Design the front cover of a robot's hull. It sheds water off the electronics, lets cooling air in at the nose, and comes off for service. Coordinates are (rearward, up), in mm.

- The hull sides' outer faces are 326 apart. Each has M5 nuts at (-356,359), (-209,387) and (-61,415), on a line rising 10.6 degrees.
- The hull's nose wall is at -464, with its top edge at 335. Air should enter ahead of it and climb over.
- A deck lip crosses behind, front face at -48, lower edge at 434. A 3 mm foam strip seals there.
- A slotted grille, 334 × 50, covers the nose from 300 to 350. It has M4 screws at heights 310 and 336, on the centreline and 155 to each side.
- Screw heads on the electronics box come within 6 of the line from (-483,348) to (-44,430).

It gets rain, hose water and rough hands. Thirty a year.

At thirty a year a folded sheet needs no tool of its own, so the bonnet is one laser-cut blank of 1.9 mm S235. It has a bent nose and two side skirts, and is painted.

The top slopes at 10.6 degrees, so water runs forward off it, and its rear edge tucks under the deck's lip. With only 6 mm over the electronics box I can't put ribs beneath. The 22 mm skirts stiffen the long edges instead, and overlap the hull sides so that water drips outside. They stand 0.3 mm clear of each side and take three 5.5 mm holes each.

The nose drops at -483, 19 mm ahead of the hull's wall. Air comes through two windows, 132 × 30 mm, and most of it has to climb that wall, which leaves most of the spray behind. The strip between the windows and those at their ends carry the six 4.5 mm grille holes.

The model, in FreeCAD:

```python
"""Bonnet."""

import math
import FreeCAD as App
import Part
from FreeCAD import Vector

COVER_T = 1.9
BEND_R = 2
CLEAR = {4: 4.5, 5: 5.5}
HULL_X = 163
BONNET = [(-483, 300), (-483, 348), (-44, 430.5)]
SKIRT = 22
SKIRT_X = HULL_X + 0.3
TRIM_X = SKIRT_X + COVER_T
BONNET_SCREWS = (125, 275, 425)
SKIRT_SCREW = 14
GRILLE_H = 50
GRILLE_SLOT = (3.5, 30)
GRILLE_PITCH = 8.5
GRILLE_SLOTS = 16
GRILLE_SCREW_X = 155
GRILLE_SCREW_ZS = (310, 336)
X = Vector(1, 0, 0)
Y = Vector(0, 1, 0)

GRILLE_Y = BONNET[0][0] - COVER_T


def skirt(half, start, end, depth, t):
    """A flange folded down along one edge of a flat."""
    low = t - depth

    def at(x, z):
        return Vector(x, start, z)

    def on_bend(radius):
        return at(half + radius * math.sqrt(0.5), -BEND_R + radius * math.sqrt(0.5))

    inner, outer = half + BEND_R, half + BEND_R + t
    profile = Part.Wire([
        Part.Arc(at(half, 0), on_bend(BEND_R), at(inner, -BEND_R)).toShape(),
        Part.LineSegment(at(inner, -BEND_R), at(inner, low)).toShape(),
        Part.LineSegment(at(inner, low), at(outer, low)).toShape(),
        Part.LineSegment(at(outer, low), at(outer, -BEND_R)).toShape(),
        Part.Arc(at(outer, -BEND_R), on_bend(BEND_R + t), at(half, t)).toShape(),
        Part.LineSegment(at(half, t), at(half, 0)).toShape(),
    ])
    flange = Part.Face(profile).extrude(Y * (end - start))
    corners = [e for e in flange.Edges
               if abs(e.CenterOfMass.z - low) < 1e-4 and abs(e.Length - t) < 1e-4]
    return flange.makeFillet(2, corners)


def make_bonnet():
    half = SKIRT_X - BEND_R
    (nose_y, nose_z), (bend_y, bend_z), (end_y, end_z) = BONNET
    slope = math.atan2(end_z - bend_z, end_y - bend_y)
    bend = math.pi / 2 - slope
    back = BEND_R * math.tan(bend / 2)
    length = math.hypot(end_y - bend_y, end_z - bend_z) - back

    # nose wall and the bend above it
    top_z = bend_z - back
    nose = Part.makeBox(2 * half, COVER_T, top_z - nose_z, Vector(-half, GRILLE_Y, nose_z))
    section = Part.Face(Part.makePolygon([
        Vector(-half, GRILLE_Y, top_z),
        Vector(half, GRILLE_Y, top_z),
        Vector(half, nose_y, top_z),
        Vector(-half, nose_y, top_z),
        Vector(-half, GRILLE_Y, top_z),
    ]))
    corner = section.revolve(Vector(0, nose_y + BEND_R, top_z), -X, math.degrees(bend))

    # sloping top with its skirts, drawn level with y along the slope
    flat = Part.makeBox(2 * half, length, COVER_T, Vector(-half, 0, 0))
    right = skirt(half, 2, length, SKIRT, COVER_T)
    left = right.mirror(Vector(0, 0, 0), X)
    top = flat.fuse([right, left])
    screws = [Part.makeCylinder(CLEAR[5] / 2, 2 * TRIM_X + 2,
                                Vector(-TRIM_X - 1, along, COVER_T - SKIRT_SCREW), X)
              for along in BONNET_SCREWS]
    top = top.cut(screws)
    place = App.Placement(
        Vector(0, bend_y + back * math.cos(slope), bend_z + back * math.sin(slope)),
        App.Rotation(X, math.degrees(slope)))
    top = top.transformed(place.toMatrix())

    bonnet = nose.fuse([corner, top]).removeSplitter()

    cuts = [Part.makeCylinder(CLEAR[4] / 2, COVER_T + 2, Vector(x, GRILLE_Y - 1, z), Y)
            for x in (-GRILLE_SCREW_X, 0, GRILLE_SCREW_X) for z in GRILLE_SCREW_ZS]

    # the air comes in here, and climbs the hull's nose wall, which serves as a splash baffle
    width, height = GRILLE_SLOTS * GRILLE_PITCH - 4, GRILLE_SLOT[1]
    depth = COVER_T + 2
    for s in (-1, 1):
        window = Part.makeBox(width, depth, height, Vector(
            s * GRILLE_SCREW_X / 2 - width / 2,
            GRILLE_Y - 1,
            nose_z + GRILLE_H / 2 - height / 2))
        corners = [e for e in window.Edges if abs(e.Length - depth) < 1e-4]
        cuts.append(window.makeFillet(2, corners))

    return bonnet.cut(cuts).removeSplitter()


result = make_bonnet()
Part.show(result)
```
